Edge strip of a loose table leaf, on the side that meets the main table top.

Neighbours:
- the leaf's field, walnut-faced plywood 22 mm thick, with an edge 710 mm long that carries a central tongue 8 mm thick and 10 mm long;
- two side strips, meeting this one at 45° at the leaf's corners, which are 820 mm apart;
- the main top, also 22 mm thick, with its edge rounded to 2 mm. The joint is 0.5 mm wide, and the two surfaces may differ by 0.3 mm in height.

The strip hides the field's raw edge and should frame it in a darker tone. Hands carry the leaf by its edges, and plates slide across the joint. Wood moisture varies by about 5 points a year. 200 strips are needed a year.

The strip is solid walnut, stained dark under the varnish, with the grain along its 820 mm. The two 45° ends and the 710 mm inner edge fix its width at 55 mm. Across that width it moves only 55 × 0.0027 × 5 = 0.7 mm in a year, so it can be glued to a stable field.

The inner edge has a groove 8.2 mm wide and 10.5 mm deep, cut right through to the mitres. That is 0.2 mm wider and 0.5 mm deeper than the tongue, so glue has room and the visible joint closes tight. Cheeks of 6.9 mm remain above and below.

Both outer edges are rounded to 2 mm. Against the main top's equal rounding this makes a shallow valley, and plates do not meet a sharp 0.3 mm step. It is also kinder to the hands.

The section is constant, so straight passes along a square-ended blank cut the groove and round the edges. The mitres are sawn last, because the cutters would break out their thin tips.

The part in FreeCAD (millimetres):

```python
"""Leaf inner border."""

import FreeCAD as App
import Part
from FreeCAD import Vector

TOP_W = 820
TOP_T = 22
LEAF_BORDER = 55
TONGUE_T, TONGUE_L = 8, 10
EDGE_R = 2
FIT = 0.2
PLAY = 0.5


def mitre(strip, length, width):
    """Mitres both ends of a strip whose outer edge lies on the X axis."""
    outline = Part.makePolygon([
        Vector(-length / 2, 0, 0),
        Vector(length / 2, 0, 0),
        Vector(length / 2 - width, width, 0),
        Vector(-length / 2 + width, width, 0),
        Vector(-length / 2, 0, 0),
    ])
    return strip.common(Part.Face(outline).extrude(Vector(0, 0, TOP_T)))


length = TOP_W
width = LEAF_BORDER

piece = Part.makeBox(length, width, TOP_T, Vector(-length / 2, 0, 0))
outer_edges = [
    e for e in piece.Edges
    if abs(e.CenterOfMass.y) < 1e-6 and abs(e.Length - length) < 1e-6
]
piece = piece.makeFillet(EDGE_R, outer_edges)
piece = mitre(piece, length, width)

groove_depth = TONGUE_L + PLAY
groove_t = TONGUE_T + FIT
groove = Part.makeBox(
    length, 2 * groove_depth, groove_t,
    Vector(-length / 2, width - groove_depth, (TOP_T - groove_t) / 2),
)

result = piece.cut(groove)
Part.show(result)
```
